- Carries a 6 kg touch screen on a benchtop station; the user swivels and tilts it by hand.
- Datum: the swivel axis, at the top of a friction washer of 44 mm outside and 24.8 mm inside diameter.
- Swivel: a 10 mm journal rises 3.5 mm above the datum, then an M8 stud. A disc spring on a 16 mm washer clamps with 1010 N.
- A fixed 5 mm pin, 17 mm behind the axis and 4.5 mm high, must limit the swivel to 40 degrees left and 20 right.
- Tilt axis: 45 mm in front, 30 mm up. M8 bolts and 28 mm friction washers, whose inner faces are 98 mm apart.
- The screen's bracket has its rear face 24 mm in front of the tilt axis, with 4 mm inside radii at its sides. The yoke stops it at 15 degrees back and 10 forward.
- Load: 59 N at 103 mm in front, plus an estimated 44 N forward pull 179 mm up: 14 N m.
- Indoors, wiped with detergent. 500 a year.

The yoke has to pass up to 14 N m from two tilt bolts into a single swivel stud. I cut it from 4 mm S355 sheet and fold up both ears. At equal thickness steel is three times as stiff as aluminium, so the screen nods less when touched. Black zinc protects it.

- **Plate:** at 4 mm it stands 0.5 mm above the journal, so the spring clamps the plate and not the journal's shoulder. The hole is 10.2 mm.
- **Ears:** they run from in front of the tilt axis to 28 mm behind the swivel. Plate and ears thus form a channel past the stud, where a flat plate would flex. Their outer faces are 98 mm apart, with 8.3 mm holes for the bolts.
- **Swivel stop:** a curved slot, 5.5 mm wide on a 17 mm radius, gives the pin 60 degrees.
- **Tilt stops:** two corners on each ear's front edge meet the bracket's bends, the upper at 15 degrees back and the lower at 10 forward. No separate stop is needed.

CAD program (FreeCAD, mm):

```python
"""Screen yoke. Swivels on the post; the corners of its ears stop the tilt in the bracket's bends"""

import math

import FreeCAD as App
import Part
from FreeCAD import Vector

RIGHT = Vector(1, 0, 0)
BACK = Vector(0, 1, 0)
UP = Vector(0, 0, 1)
SWIVEL_STOPS = (-40, 20)
TILT_STOPS = (-15, 10)
BRACKET_T = 4
STOP_PIN_R = 17
YOKE_W = 98
TILT_Y = -45
TILT_Z = 30
TILT_REACH = 24
STOP_PIN = (5, 18)
SWIVEL_D = 10


def outline(corners, u, v):
    """A face through corners (u, v) or (u, v, radius)."""
    points = [u * c[0] + v * c[1] for c in corners]
    joints = []
    for i, corner in enumerate(corners):
        p = points[i]
        if not corner[2:]:
            joints.append((p,))
            continue
        r = corner[2]
        before = (points[i - 1] - p).normalize()
        after = (points[(i + 1) % len(points)] - p).normalize()
        angle = before.getAngle(after) / 2
        middle = (before + after).normalize()
        joints.append((p + before * (r / math.tan(angle)),
                       p + middle * (r / math.sin(angle) - r),
                       p + after * (r / math.tan(angle))))
    edges = []
    for i, joint in enumerate(joints):
        edges.append(Part.makeLine(joints[i - 1][-1], joint[0]))
        if len(joint) == 3:
            edges.append(Part.Arc(*joint).toShape())
    return Part.Face(Part.Wire(edges))


def polar(r, angle):
    return Vector(r * math.cos(math.radians(angle)), r * math.sin(math.radians(angle)), 0)


def arc_slot(r, start, end, width):
    """A round-ended slot along an arc about the origin."""
    w = width / 2
    return Part.Face(Part.Wire([
        Part.Arc(polar(r + w, start), polar(r + w, (start + end) / 2), polar(r + w, end)).toShape(),
        Part.Arc(polar(r + w, end), polar(r, end) + polar(w, end + 90), polar(r - w, end)).toShape(),
        Part.Arc(polar(r - w, end), polar(r - w, (start + end) / 2), polar(r - w, start)).toShape(),
        Part.Arc(polar(r - w, start), polar(r, start) + polar(w, start - 90), polar(r + w, start)).toShape(),
    ]))


t, half = BRACKET_T, YOKE_W / 2
stops = [App.Rotation(RIGHT, angle).multVec(Vector(0, 0.9 - TILT_REACH, z)) for angle, z in zip(TILT_STOPS, (16, -16))]
# Side view, from the underside of the floor to the top of the ears
ear = [(-62, 0), (-62, 2 * t + 1), (TILT_Y + stops[1].y, TILT_Z + stops[1].z), (TILT_Y - TILT_REACH + 2, TILT_Z, 20),
       (TILT_Y + stops[0].y, TILT_Z + stops[0].z), (-25, TILT_Z + stops[0].z, 10), (28, 22, 5), (28, 0)]
# Bent sheet seen from the front, one thickness in radius inside the bends
top = 60
channel = [(-half, top), (-half, 0, 2 * t), (half, 0, 2 * t), (half, top),
           (half - t, top), (half - t, t, t), (t - half, t, t), (t - half, top)]

sheet = outline(channel, RIGHT, UP).translated(BACK * -80).extrude(BACK * 120)
side = outline(ear, BACK, UP).translated(RIGHT * -(half + 1)).extrude(RIGHT * (YOKE_W + 2))
yoke = sheet.common(side)

swivel_bore = Part.makeCylinder((SWIVEL_D + 0.2) / 2, t + 2, Vector(0, 0, -1))
tilt_bore = Part.makeCylinder(8.3 / 2, YOKE_W + 2, Vector(-half - 1, TILT_Y, TILT_Z), RIGHT)
slot = arc_slot(STOP_PIN_R, 90.8 - SWIVEL_STOPS[1], 89.2 - SWIVEL_STOPS[0], STOP_PIN[0] + 0.5)
stop_slot = slot.translated(UP * -1).extrude(UP * (t + 2))

result = yoke.cut([swivel_bore, tilt_bore, stop_slot]).removeSplitter()
Part.show(result)
```
